Used drinks-bottle caps become the eyes of a toy crab. This part joins one cap to the crab's body, and a child fits both ends by hand.

Origin: the cap's axis at its open rim; z points into the cap, x down toward the body's socket, mm.
- Caps: 29.5 to 31 outside, walls 0.8 to 1.4, a plain band 3 high at the rim, thread inside from about z 4. They must pull off again by hand.
- Socket: 7.1 wide, from x 11 to x 16.5, running to negative z. The body's front wall starts about 1.5 behind the rim. A cross wall inside ends at z -10.5 and can hold a catch.
- A thumb may press the eye along +x with 30 N at z 9.5.
- The toy shakes at 72 Hz, and the eye must not rattle.

Each toy has two.

Since threads vary, I grip the cap's wall. A curved jaw, 1.4 mm thick, lies outside it, and two hairpin springs inside press the plain band against the jaw. The hairpin's folded length lets a 1.5 mm spring cover the range of walls without overstraining. On a 1 mm wall I expect a 5 N pull-off, to be tested.

Acetal suits the springs and the snap, and moulds all of it in one piece.

The peg is a channel 7 by 5.5 mm with 1.4 mm walls. The thumb gives 30 × 11 = 330 N mm at its root, or 19 MPa in plain bending. I allow for 45 MPa at the corners, against about 65 MPa yield. Two keels under the jaw carry the push straight into the peg's cheeks.

A finger in the channel hooks a 0.5 mm barb behind the cross wall and presses on it lightly, which stops rattle.

The model, in build123d:

```python
"""Cap clip. About the cap's axis, with the cap's rim on z = 0; jaw and peg lie along +x."""

from math import cos, radians, sin, tan
from build123d import *

LEAD_IN = 0.3
HOLD_RAMP, ENTRY_RAMP, BARB_LAND = 55, 25, 0.3  # every barb lets go over the steep ramp, well short of locking itself
DRAFT = 0.6
CAP_D = 30.6
CAP_H = 14.3
CLIP_ARC, CLIP_WEB, CLIP_JAW, CLIP_REACH, JAW_TAPER, JAW_R = 66, 1.5, 1.4, 10.5, 2, 3
KEEL_R, KEEL_L = 18.2, 9  # two keels under the jaw carry a push on the eye into the peg's cheeks
WEB_R, WEB_RIB_Y, WEB_RIB_W, WEB_RIB_H = 6.6, 2.7, 2.4, 1.4  # inside the cap, the web and two ribs on it carry the springs
HAIRPIN_FROM, HAIRPIN_ARC, HAIRPIN_R, HAIRPIN_T, HAIRPIN_H = 18.5, 21.5, 8.3, 1.5, 9.6
JAW_GAP, BITE_Z, JAW_LEAD_IN = 0.4, 2.4, 1.2  # as moulded, before the wall spreads them
PEG_TOP = 11
PEG_W = 7
PEG_H = 5.5
PEG_WALL = 1.4
LATCH_W, LATCH_L, LATCH_T, LATCH_BARB, LATCH_SQUEEZE = 2.4, 9, 1.8, 0.5, 0.1  # a barbed finger in the channel, which presses on the body's cross wall


def lean(height, angle):
    return height * tan(radians(angle))


def level(z):
    return Plane.XY.offset(z)


def barb(start, height):
    """Corners of a barb, as (along its arm, off its arm): holding ramp, land, entry ramp."""
    crest = start + lean(height, 90 - HOLD_RAMP)
    return [(start, 0), (crest, height), (crest + BARB_LAND, height), (crest + BARB_LAND + lean(height, 90 - ENTRY_RAMP), 0)]


def sector(start, arc, taper):
    """A wedge about the cap's axis that stands on the back of the clip's web, and narrows upward."""
    with BuildPart() as wedge:
        with BuildSketch(level(-CLIP_WEB)):
            Polygon((0, 0), *[(CAP_D * cos(radians(a)), CAP_D * sin(radians(a))) for a in (start, start + arc)], align=None)
        extrude(amount=CAP_H, taper=taper)
    return wedge.part


def hairpin(room=False):
    """The spring at +y: it rises from the web, bends over and comes back to bite the cap's plain band; or the room in it and under it, down through the web."""
    bite, leg = CAP_D / 2 - JAW_GAP, HAIRPIN_R + HAIRPIN_T
    bend, tip = 0.6, BITE_Z - 0.8
    middle, top = leg + bend, HAIRPIN_H - HAIRPIN_T - bend
    root, knee = (leg - lean(top + CLIP_WEB, DRAFT), -CLIP_WEB), (bite - JAW_LEAD_IN, BITE_Z + lean(JAW_LEAD_IN, 90 - ENTRY_RAMP))
    inner = [(middle + bend, top), (knee[0] - HAIRPIN_T + 0.1, knee[1] - 0.5), (bite - HAIRPIN_T, tip), (bite - 0.2, tip), (bite, BITE_Z - 0.4)]
    with BuildPart() as spring:
        with BuildSketch(Plane.XZ):
            with BuildLine():
                ThreePointArc((leg, top), (middle, top + bend), inner[0])
                if room:
                    Polyline(*inner, (CAP_D / 2 + 0.04, inner[-1][1]), (CAP_D / 2 + 0.08, -CLIP_WEB), root, (leg, top))
                else:
                    Polyline(*inner, (bite, BITE_Z), knee, (2 * middle - HAIRPIN_R, top))
                    ThreePointArc((2 * middle - HAIRPIN_R, top), (middle, HAIRPIN_H), (HAIRPIN_R, top))
                    Polyline((HAIRPIN_R, top), (root[0] - HAIRPIN_T - 0.2, -CLIP_WEB), root, (leg, top))
            make_face()
        revolve(axis=Axis.Z, revolution_arc=CLIP_ARC)
        add(sector(HAIRPIN_FROM, HAIRPIN_ARC, DRAFT), mode=Mode.INTERSECT)
    return spring.part


def latch(room=False):
    """The barbed finger in the peg's channel; or the room over it, which opens through the web."""
    root, press = -CLIP_WEB, PEG_TOP - LATCH_SQUEEZE
    tooth = [(press - off, root - along) for along, off in barb(LATCH_L, LATCH_BARB)]
    tip = tooth[-1][1] - lean(LEAD_IN, 90 - ENTRY_RAMP)
    with BuildPart() as finger:
        with BuildSketch(Plane.XZ):
            if room:
                Polygon((PEG_TOP + 0.1, 0), (PEG_TOP + 0.1, root), tooth[0], tooth[1], (tooth[1][0] - 0.5, tooth[1][1]), (tooth[1][0] - 0.8, 0), align=None)
            else:
                Polygon((PEG_TOP + 0.1, root), *tooth[:-1], (press + LEAD_IN, tip), (press + LATCH_T - 0.2, tip), (PEG_TOP + LATCH_T + 0.1, root), align=None)
        extrude(amount=LATCH_W, both=True)
        with BuildSketch(level(0)):
            Rectangle(2 * CAP_D, LATCH_W)
        extrude(amount=tip, taper=DRAFT, mode=Mode.INTERSECT)
    return finger.part


HAIRPINS = [Rot(0, 0, 0), Rot(0, 0, -2 * HAIRPIN_FROM - HAIRPIN_ARC)]

outer, draft = CAP_D / 2, lean(CLIP_REACH, DRAFT)
with BuildPart() as jaw:
    with BuildSketch(Plane.XZ.rotated((0, 0, -CLIP_ARC))):  # the jaw on its web, which lies behind the rim
        Polygon((WEB_R - 0.05, -CLIP_WEB), (outer + CLIP_JAW + 0.1, -CLIP_WEB), (outer + CLIP_JAW - 0.05, CLIP_REACH), (outer + draft, CLIP_REACH),
                (outer, 0), (WEB_R, 0), align=None)
    revolve(axis=Axis.Z, revolution_arc=2 * CLIP_ARC)
    add(sector(-CLIP_ARC / 2, CLIP_ARC, JAW_TAPER), mode=Mode.INTERSECT)
    fillet(jaw.edges().group_by(Axis.Z)[-1].sort_by(SortBy.LENGTH)[:2], JAW_R)
with BuildPart() as keels:
    with BuildSketch(Plane.XZ):
        Polygon((outer + 0.3, -CLIP_WEB), (KEEL_R, -CLIP_WEB), (KEEL_R - 0.1, 1), (outer + 0.6, KEEL_L), (outer + 0.3, KEEL_L), align=None)
    extrude(amount=PEG_W, both=True)
    with BuildSketch(level(-CLIP_WEB)):
        with GridLocations(0, PEG_W - PEG_WALL, 1, 2):
            Rectangle(2 * CAP_D, PEG_WALL + 0.1)
    extrude(amount=CLIP_REACH + CLIP_WEB, taper=DRAFT, mode=Mode.INTERSECT)
with BuildPart() as peg:
    with BuildSketch(level(-CLIP_WEB)):
        with Locations((PEG_TOP, 0)):
            Rectangle(PEG_H, PEG_W, align=(Align.MIN, Align.CENTER))
    extrude(amount=-LATCH_L - 2, taper=DRAFT)
    chamfer(peg.edges().group_by(Axis.Z)[0], 0.5)
    with BuildSketch(level(-CLIP_WEB)):
        with Locations((PEG_TOP + PEG_H - PEG_WALL, 0)):
            Rectangle(PEG_H, PEG_W - 2 * PEG_WALL, align=(Align.MAX, Align.CENTER))
    extrude(amount=-LATCH_L - 2, taper=-DRAFT, mode=Mode.SUBTRACT)
with BuildPart() as clip:
    add(jaw.part)
    add(keels.part)
    add(peg.part)
    with BuildSketch():
        with Locations((WEB_R, WEB_RIB_Y), (WEB_R, -WEB_RIB_Y)):
            Rectangle(PEG_TOP + 1.2 - WEB_R, WEB_RIB_W, align=(Align.MIN, Align.CENTER))
    extrude(amount=WEB_RIB_H, taper=2)
    with Locations(*HAIRPINS):
        add(hairpin(room=True), mode=Mode.SUBTRACT)
        add(hairpin())
    add(latch(room=True), mode=Mode.SUBTRACT)
    add(latch())

result = clip.part
```
